This is the body of a bucket dolly: it seats a 20 litre bucket (base 265 mm, sides leaning out 3 degrees) and stands on five swivel casters. Heights are from the ground. The casters' M10 stems stand 72 degrees apart on a 335 mm circle and end at 89 mm; each screws into a brass insert, 16 mm long for a 13.5 mm hole, that starts at 73.2 mm above a 20 mm washer. A 14 mm hexagon below the washers, with its top at 69 mm, must be reached from under the floor by a spanner 6 mm thick, and the casters need all the room below 63 mm. The floor carries 620 N, and a stem can bring 400 N and 8.8 N·m. The bucket is to be held to 60 mm above its base, the top stays under 180 mm, water must drain, and cloths and 10 mm brush handles hang round the rim. We need 50,000 a year.

Seat, wall and five mounts in one piece, in soapy water and at this volume, point to injection-moulded PP with a straight pull.

The opening is 277 mm at the floor and leans out 2 degrees, which leads the bucket in and leaves it 6 mm of room a side at the floor and 4.7 mm at the top of the wall. The wall rises 71.5 mm above the floor. Twenty slots, 12.5 mm wide at the foot, take cloths and handles.

Ring, tabs and pods are cored from below to walls of about 2 to 3 mm, with 1 degree of draft on the ring's outside. The floor is 3 mm thick, with five 45 mm spokes running to the pods and drain windows between them. Spread over the base, 620 N puts up to 12.5 N·m into a spoke, if the ring takes none of it and the wheels trail outward: 9.8 N·m from 124 N, 79 mm in from the stem, and 2.7 N·m from the wheel, which stands 22 mm off its stem. Three ribs 16 mm deep give it 580 mm³, so it sees 22 MPa. Without ribs it would see 185 MPa.

Each pod has a 21 mm boss on crossed ribs. Its insert hole has no draft, so that it grips. Inner wall and floor ribs end at 69 mm to let the spanner in.

The model, in build123d:

```python
"""Tray."""

from math import cos, radians, tan
from build123d import *

BASE_Z, SHOULDER_Z, TOP_Z = 65, 125, 159.5
RING_R, SHOULDER_R, DRAFT, RIB_DRAFT = 154.5, 9, 1, 0.6
BORE_R, BORE_DRAFT = 138.5, 2  # at the floor; takes the 265 base of a 20 litre bucket
TABS, TAB_R, TAB_CORNER, TAB_EDGE = 20, 149, 3.5, 1.8
SLOT_Z, SLOT_W, SLOT_DRAFT, SLOT_R = SHOULDER_Z + 0.3, 12.5, 3, 2.2
PODS, POD_ANGLE = 5, 90  # the first pod and its caster, at the back
POD_END, POD_W, POD_DRAFT, POD_CORNER, POD_EDGE, POD_BLEND = 186, 48, 3, 13, 10, 7
STEM_CIRCLE_R, POD_Z, POD_SLOPE = 167.5, 111, 14  # where the stems stand, and the roof over them
WALL, TAB_WALL, RIB, BOSS_RIB, ROOT_R = 2.5, 2, 1.2, 2, 0.8  # ring, tabs and pods are hollow from below
FOOT_Z = 69  # inner wall and ribs end here, so that a spanner 6 thick reaches each stem from under the floor
FLOOR_Z, FLOOR_T, FLOOR_RIB = 88, 3, 2.2  # floor with three ribs under each spoke
WINDOW_IN, WINDOW_OUT, WINDOW_CORNER, SPOKE_W = 60, 105, 3, 45  # drain windows
SPRUE_D, SPRUE_RING_R, SPRUE_RING_T = 3.8, 8, 3.5  # the sprue's stub under the floor, and the ring in which the ribs meet
BOSS_D, BOSS_BORE = 21, 13
INSERT_D, INSERT_L = 13.5, 16  # the boss's hole; the insert's knurl, 14 across, melts into it
FLAT_T = 2
LOCK_T = 2.2
BOSS_Z = FOOT_Z + LOCK_T + FLAT_T
UP = (Align.CENTER, Align.CENTER, Align.MIN)


def lean(height, angle):
    return height * tan(radians(angle))


def bore_r(z):
    return BORE_R + lean(z - FLOOR_Z, BORE_DRAFT)


def tray_skin(inset):
    """The drum with its pods blended in; with an inset, the room under that skin."""
    with BuildPart() as pod:
        with BuildSketch(Plane.XY.offset(BASE_Z)):
            with Locations((POD_END - POD_W, 0)):
                RectangleRounded(2 * (POD_W - inset), POD_W - 2 * inset, POD_CORNER - inset)
        extrude(amount=SHOULDER_Z - BASE_Z, taper=POD_DRAFT)
        split(bisect_by=Plane(Pos(STEM_CIRCLE_R, 0, POD_Z) * Rot(0, POD_SLOPE, 0)).offset(-inset), keep=Keep.BOTTOM)
        split(bisect_by=Plane.YZ.offset(BORE_R))
        fillet(pod.faces().sort_by(Axis.Z)[-1].edges().sort_by(Axis.X)[1:], POD_EDGE - inset)
    with BuildPart() as skin:
        with BuildSketch(Plane.XY.offset(BASE_Z)):
            Circle(RING_R - inset)
        extrude(amount=SHOULDER_Z - BASE_Z - inset, taper=DRAFT)
        fillet(skin.edges().sort_by(Axis.Z)[-1], SHOULDER_R - inset)
        with PolarLocations(0, PODS, POD_ANGLE):
            add(pod.part)
        fillet([e for e in skin.edges(Select.NEW) if e.center().Z > BASE_Z + 1], POD_BLEND + inset)
    return skin.part


def tray_bowl():
    """The bucket's seat, and the tabs that rise from its wall."""
    with BuildPart() as bowl:
        with BuildSketch(Plane.XZ) as section:
            Polygon((0, BASE_Z), (TAB_R + lean(SLOT_Z - BASE_Z, DRAFT), BASE_Z), (TAB_R - lean(TOP_Z - SLOT_Z, DRAFT), TOP_Z),
                    (bore_r(TOP_Z), TOP_Z), (BORE_R, FLOOR_Z), (0, FLOOR_Z), align=None)
            fillet(section.vertices().group_by(Axis.Y)[1].sort_by(Axis.X)[-1], WALL)
        revolve(axis=Axis.Z)
        with BuildSketch(Plane.YZ.offset(BORE_R - WALL), mode=Mode.PRIVATE) as slot:
            mouth = SLOT_W / 2 + lean(TOP_Z - SLOT_Z, SLOT_DRAFT)
            Polygon((-SLOT_W / 2, SLOT_Z), (SLOT_W / 2, SLOT_Z), (mouth, TOP_Z), (-mouth, TOP_Z), align=None)
            fillet(slot.vertices().group_by(Axis.Y)[0], SLOT_R)
        cutter = extrude(slot.sketch, RING_R - BORE_R, mode=Mode.PRIVATE)
        with PolarLocations(0, TABS, POD_ANGLE + 180 / TABS):
            add(cutter, mode=Mode.SUBTRACT)
        fillet(bowl.edges().group_by(Axis.Z)[-1].filter_by(GeomType.LINE), TAB_CORNER)
        fillet(bowl.edges().group_by(Axis.Z)[-1].filter_by(GeomType.CIRCLE), TAB_EDGE)
    return bowl.part


def tray_outside():
    with BuildPart() as outside:
        add(tray_skin(0))
        Cylinder(TAB_R - WALL, TOP_Z, align=UP, mode=Mode.SUBTRACT)
        add(tray_bowl())
    return outside.part


def ring_room():
    """What the core takes out of ring, tabs and pods, round their ribs and bosses."""
    foot_w = 2 * BORE_R * tan(radians(180 / TABS)) - SLOT_W - 2 * TAB_WALL + 2 * lean(SHOULDER_R, SLOT_DRAFT)
    with BuildPart() as tab:
        with BuildSketch(Plane.YZ.offset(BORE_R - WALL)):
            with Locations((0, SHOULDER_Z - SHOULDER_R)):
                Trapezoid(foot_w, TOP_Z - WALL - SHOULDER_Z + SHOULDER_R, 90 - SLOT_DRAFT, align=(Align.CENTER, Align.MIN))
        extrude(amount=RING_R - BORE_R)
        Cone(TAB_R - TAB_WALL + lean(SHOULDER_Z, DRAFT), TAB_R - TAB_WALL - lean(TOP_Z - SHOULDER_Z, DRAFT), TOP_Z, align=UP, mode=Mode.INTERSECT)
    with BuildPart() as room:
        add(tray_skin(WALL))
        with PolarLocations(0, TABS, POD_ANGLE):
            add(tab.part)
        with Locations((0, 0, FOOT_Z)):
            Cone(bore_r(FOOT_Z) + WALL, bore_r(TOP_Z) + WALL, TOP_Z - FOOT_Z, align=UP, mode=Mode.SUBTRACT)
        with BuildSketch(Plane.XY.offset(FOOT_Z)):
            with PolarLocations(TAB_R, TABS, POD_ANGLE + 180 / TABS):
                Rectangle(2 * (TAB_R - BORE_R), RIB)
        with BuildSketch(Plane.XY.offset(BOSS_Z)):
            with PolarLocations(STEM_CIRCLE_R, PODS, POD_ANGLE):
                Rectangle(2 * (STEM_CIRCLE_R - BORE_R), BOSS_RIB)
                Rectangle(RIB, POD_W)
                Circle(BOSS_D / 2)
                Circle(BOSS_BORE / 2, mode=Mode.SUBTRACT)
        extrude(amount=TOP_Z - BASE_Z, taper=-RIB_DRAFT, mode=Mode.SUBTRACT)
        with Locations((0, 0, BOSS_Z)), PolarLocations(STEM_CIRCLE_R, PODS, POD_ANGLE):
            Cylinder(INSERT_D / 2, INSERT_L, align=UP)
    return room.part


def windows(lip):
    with BuildSketch() as openings:
        Circle(WINDOW_OUT + lip)
        Circle(WINDOW_IN - lip, mode=Mode.SUBTRACT)
        with PolarLocations(BORE_R / 2, PODS, POD_ANGLE):
            Rectangle(BORE_R, SPOKE_W - 2 * lip, mode=Mode.SUBTRACT)
    return openings.sketch


def floor_pocket(outline):
    with BuildPart() as pocket:
        extrude(outline, FLOOR_Z - FLOOR_T - FOOT_Z)
        fillet(pocket.edges().filter_by(Axis.Z), 2 * ROOT_R)
        draft(pocket.faces().sort_by(Axis.Z)[1:-1], Plane.XY.offset(FOOT_Z), DRAFT)
        fillet(pocket.edges().group_by(Axis.Z)[-1], ROOT_R)
    return pocket.part


def floor_room():
    """The drain windows, and the pockets between the floor's lips and ribs."""
    fork_x = (SPOKE_W - FLOOR_RIB) / 2 / tan(radians(180 / PODS))  # where the edge ribs of two spokes meet
    with BuildSketch(Plane.XY.offset(FOOT_Z)) as pockets:
        Circle(BORE_R)
        add(windows(FLOOR_RIB), mode=Mode.SUBTRACT)
        with PolarLocations(BORE_R, PODS, POD_ANGLE):
            Rectangle(2 * BORE_R, FLOOR_RIB, mode=Mode.SUBTRACT)
            with GridLocations(0, SPOKE_W - FLOOR_RIB, 1, 2):
                Rectangle(2 * (BORE_R - fork_x), FLOOR_RIB, mode=Mode.SUBTRACT)
        with PolarLocations(0, PODS, POD_ANGLE + 180 / PODS):
            Rectangle(fork_x / cos(radians(180 / PODS)), FLOOR_RIB, align=(Align.MIN, Align.CENTER), mode=Mode.SUBTRACT)
        Circle(SPRUE_RING_R + SPRUE_RING_T, mode=Mode.SUBTRACT)
    with BuildPart() as room:
        with BuildSketch(Plane.XY.offset(FOOT_Z)):
            Circle(SPRUE_RING_R)
            Circle(SPRUE_D / 2, mode=Mode.SUBTRACT)
        extrude(amount=FLOOR_Z - FLOOR_T - FOOT_Z, taper=DRAFT)
        fillet(room.edges().group_by(Axis.Z)[-1], ROOT_R)
        with BuildSketch(Plane.XY.offset(FOOT_Z)) as openings:
            add(windows(0))
            fillet(openings.vertices(), WINDOW_CORNER)
        extrude(amount=FLOOR_Z - FOOT_Z, taper=DRAFT)
        add([floor_pocket(outline) for outline in pockets.sketch.faces()])
    return room.part


with BuildPart() as tray:
    add(tray_outside())
    add(ring_room(), mode=Mode.SUBTRACT)
    add(floor_room(), mode=Mode.SUBTRACT)

result = tray.part
```
